Each boot of a 440 g rolling toy robot is open underneath and needs a cover, 200,000 a year, which lets the wheels through and catches the toy when it rocks backwards by no more than 3°. With the floor point under the knee as datum, the boot's rim is 3.5 mm up and about 93 × 49 mm, from 57 mm in front to 36 mm behind, and four bosses for 2.3 mm screws end 5.6 mm up, at 17.3 mm to either side, 2.5 and 29 mm forward. Two 24 mm tyres, 6 mm wide, turn 19.5 mm behind the datum with their middles 13.8 mm to either side, and a roller 14 mm across and 12 mm wide turns 39 mm ahead; all three stand on hard indoor floors.

A flat plate does most of the work: 1.5 mm of moulded ABS, its underside 2 mm off the floor, and 0.7 mm smaller all round than the boot's rim, so that its edge doesn't stand out past the boot.

The windows follow from where tyre and roller cross the plate. At 3.5 mm up the tyre is 16.9 mm long, so its window is 18.4 × 7.2 mm. The roller's is 13.4 mm square. That leaves at least 0.6 mm all round.

For the backward rock, a skid at the heel reaches down to 0.6 mm above the floor. Its rear edge is 13.9 mm behind the tyres' contact, so it lands at atan(0.6/13.9) = 2.5°. In normal rolling it stays clear.

Four posts rise to the boot's bosses and let the screw heads sink into the plate, 0.2 mm inside its underside. Two ribs, 1.6 mm high, stiffen the long sides.

CAD program (CadQuery, mm):

```python
"""Sole."""

import math
import cadquery as cq

DRAFT = 0.7
SLOPE = math.tan(math.radians(DRAFT))
SCREW_CLEAR = 2.6

SKIRT = (-57, 36, 24.4, 2.7, 7, -21)


def oval(u0, u1, height, n0, n1, crown):
    """Control points of half an oval section. Fullness 2 is an ellipse, 6 nearly square. It leans in from the parting, for draft."""
    points = []
    for k in range(17):
        turn, (end, n) = k * math.pi / 16, (u0, n0) if k < 8 else (u1, n1)
        out, up = round(abs(math.cos(turn)), 9) ** (2 / n), height * round(math.sin(turn), 9) ** (2 / n)
        points.append((crown + (end - crown - math.copysign(2 * SLOPE * up, end - crown)) * out, up))
    return points


def curve(points):
    """A clamped uniform cubic B-spline from its control points, drawn through its knots."""
    inner = len(points) - 3
    weights = {1: (1 / 4, 7 / 12, 1 / 6), inner - 1: (1 / 6, 7 / 12, 1 / 4)}
    knots = [points[0]]
    for k in range(1, inner):
        a, b, c = weights.get(k, (1 / 6, 2 / 3, 1 / 6))
        knots.append(points[k] * a + points[k + 1] * b + points[k + 2] * c)
    knots.append(points[-1])
    return cq.Edge.makeSpline(
        knots,
        tangents=[(points[1] - points[0]) * (3 * inner), (points[-1] - points[-2]) * (3 * inner)],
        parameters=[k / inner for k in range(inner + 1)],
        scale=False,
    )


def stadium(place, wide, high, z):
    """A closed wire with round ends, at height z."""
    r = high / 2
    u = wide / 2 - r
    return (
        cq.Workplane("XY", origin=(*place, z))
        .moveTo(-u, -r)
        .lineTo(u, -r)
        .tangentArcPoint((r, r))
        .tangentArcPoint((-r, r))
        .lineTo(-u, r)
        .tangentArcPoint((-r, -r))
        .tangentArcPoint((r, -r))
        .close()
        .val()
    )


def cones(places, r0, r1, z0, z1):
    """Round features at places, of radius r0 at z0 and r1 at z1."""
    cone = cq.Solid.makeCone(r0, r1, z1 - z0, cq.Vector(0, 0, z0))
    return cq.Workplane("XY").pushPoints(places).eachpoint(lambda loc: cone.moved(loc))


TYRE_D = 24
WHEEL_WIDE = 6
WHEEL_X = 10.8
AXLE = (19.5, TYRE_D / 2)
ROLLER_D, ROLLER_WIDE = 14, 12
ROLLER = (-39, ROLLER_D / 2)
SOLE_Z = 2
RIM_Z = 3.5
HEEL_SKID, SKID_CLEAR = ((0, 32.4), 16, 2.4), 0.6  # it lands when the robot rocks back by 2.5 degrees
SOLE_SCREWS, SOLE_BOSS_Z = [(17.3, -2.5), (17.3, -29)], (5.6, 13.8)

toe, back, half, *fullness = SKIRT
rim = [(x, y) for y, x in oval(toe + 0.7, back - 0.7, half - 0.7, *fullness)]
places = [(side * x, y) for x, y in SOLE_SCREWS for side in (1, -1)]

# plate
edge = cq.Wire.assembleEdges([curve([cq.Vector(side * x, y, SOLE_Z) for x, y in rim]) for side in (1, -1)])
sole = cq.Workplane("XY", origin=(0, 0, SOLE_Z)).add(edge).toPending().extrude(RIM_Z - SOLE_Z)

# screw bosses
sole = sole.union(cones(places, 3.3, 3.2, RIM_Z - 0.5, SOLE_BOSS_Z[0] - 0.05))

# heel skid, which widens toward the plate
place, wide, high = HEEL_SKID
skid_root = SOLE_Z + 0.2
grow = 2 * (0.4 * (skid_root - SKID_CLEAR) - 0.2)
skid = cq.Solid.makeLoft(
    [
        stadium(place, wide - 0.4, high - 0.4, SKID_CLEAR),
        stadium(place, wide + grow, high + grow, skid_root),
    ],
    True,
)
sole = sole.union(cq.Workplane(obj=skid))

# side rails
rail_high = 2.1
widen = 2 * SLOPE * rail_high
for side in (1, -1):
    rail = (
        cq.Workplane("XY", origin=(side * 18.8, -2.5, RIM_Z - 0.5))
        .rect(1.2 + widen, 49 + widen)
        .workplane(offset=rail_high)
        .rect(1.2, 49)
        .loft(ruled=True)
    )
    sole = sole.union(rail)

# screw holes, with room for the heads
sole = sole.cut(cones(places, 4.7 / 2 + SLOPE * 3.1, 4.7 / 2, SOLE_Z - 1, SOLE_Z + 2.1))
sole = sole.cut(cq.Workplane("XY").pushPoints(places).circle(SCREW_CLEAR / 2).extrude(8))

# openings for the wheels and the roller
openings = (
    cq.Workplane("XY")
    .pushPoints([(side * (WHEEL_X + WHEEL_WIDE / 2), AXLE[0]) for side in (1, -1)])
    .rect(WHEEL_WIDE + 1.2, 18.4)
    .extrude(RIM_Z + 1)
    .edges("|Z")
    .fillet(0.8)
)
roller_opening = (
    cq.Workplane("XY")
    .center(0, ROLLER[0])
    .rect(ROLLER_WIDE + 1.4, 13.4)
    .extrude(RIM_Z + 1)
    .edges("|Z")
    .fillet(0.8)
)

result = sole.cut(openings).cut(roller_opening)
```
